Air entering the front opening of a biosafety cabinet must be drawn down before it reaches the sample. This part covers the intake between the work tray and the front sill.

- Air: 0.11 m³/s of room air, plus some chamber air.
- Support: a 25 mm wide ledge at each end, with inner edges 930 mm apart. The upper face must be level with the tray rim, 12 mm above the ledges.
- Room: 980 mm between the side walls, 75 mm from the tray's locating pins to the sill, and 50 mm below the ledges. The tray's rim lies behind the pins, up to 79.7 mm from the sill.
- Load: its own weight and light contact from hands.
- It must keep pens and sample tubes, 8 mm and thicker, out of the sump.
- It lifts out without tools and is wiped with 70% ethanol.
- 1,000 are needed a year.

I fold a channel from 1.5 mm 304, 972 mm long and 73 mm wide, then polish and passivate it for wiping. It has 4 mm of play at each end and lifts straight out once the tray is out, as fingers can then reach under its rear skirt.

**Slots.** There are 83, each 46 x 5 mm, at 11 mm pitch. They stop an 8 mm pen and leave 6 mm webs. Their open area is 0.0186 m². The gaps along the tray and the sill, together about 6 x 930 mm, add 0.0056 m², so the room air alone passes at about 0.11 / 0.0242 = 4.5 m/s.

The gap at the tray sets the grille's width, as it too must stop an 8 mm pen. When the grille is pushed against the sill, the gap opens to 79.7 - 73 = 6.7 mm; with a grille 71 mm wide it would open to 8.7 mm. The 73 mm leave 2 mm of play between pins and sill.

**Skirts.** The long edges turn down 25 mm. A flat slotted strip of this size would sag more than 10 mm under its own weight across 930 mm. The folds also give the hands a rounded edge.

**Ends.** Over the last 26 mm the skirts are cut back to 12 mm. These steps sit on the ledges and bring the top level with the tray rim, while the full depth hangs between the ledges.

CAD program (FreeCAD, mm):

```python
"""Intake grille."""

import FreeCAD as App
import Part
from FreeCAD import Vector

MEDIUM = 1.5
WIDTH = 1100
HALF = WIDTH / 2
WALL = 60
INSIDE = HALF - WALL
LEDGE_Z = 705
RIM_Z = 717
LEDGE_W = 25
SLOT_PITCH = 11
SLOT_W = 5
GRILLE_W, GRILLE_D, GRILLE_H, GRILLE_SLOT, GRILLE_SLOTS = 2 * INSIDE - 8, 73, 25, 46, 83  # 73 keeps the gap at the tray under 8


def rounded_bar(depth, height, radius):
    """Bar along X standing on the grille's lower edge, its two long top edges rounded."""
    bar = Part.makeBox(GRILLE_W, depth, height, Vector(-GRILLE_W / 2, -depth / 2, -GRILLE_H))
    top = height - GRILLE_H
    edges = [e for e in bar.Edges
             if abs(e.CenterOfMass.z - top) < 0.01 and abs(e.CenterOfMass.y) > 0.01]
    return bar.makeFillet(radius, edges)


def slot(x):
    r = SLOT_W / 2
    y = GRILLE_SLOT / 2 - r
    outline = Part.Wire([
        Part.LineSegment(Vector(x + r, -y, 0), Vector(x + r, y, 0)).toShape(),
        Part.Arc(Vector(x + r, y, 0), Vector(x, y + r, 0), Vector(x - r, y, 0)).toShape(),
        Part.LineSegment(Vector(x - r, y, 0), Vector(x - r, -y, 0)).toShape(),
        Part.Arc(Vector(x - r, -y, 0), Vector(x, -y - r, 0), Vector(x + r, -y, 0)).toShape(),
    ])
    return Part.Face(outline).extrude(Vector(0, 0, -MEDIUM))


part = rounded_bar(GRILLE_D, GRILLE_H, 2 * MEDIUM).cut(
    rounded_bar(GRILLE_D - 2 * MEDIUM, GRILLE_H - MEDIUM, MEDIUM))

notch_w = 2 * LEDGE_W + 2
for x in (-GRILLE_W / 2, GRILLE_W / 2):
    part = part.cut(Part.makeBox(notch_w, 2 * GRILLE_D, GRILLE_H,
                                 Vector(x - notch_w / 2, -GRILLE_D, LEDGE_Z - RIM_Z - GRILLE_H)))

part = part.cut([slot(SLOT_PITCH * (i - (GRILLE_SLOTS - 1) / 2)) for i in range(GRILLE_SLOTS)])

result = part
Part.show(result)
```
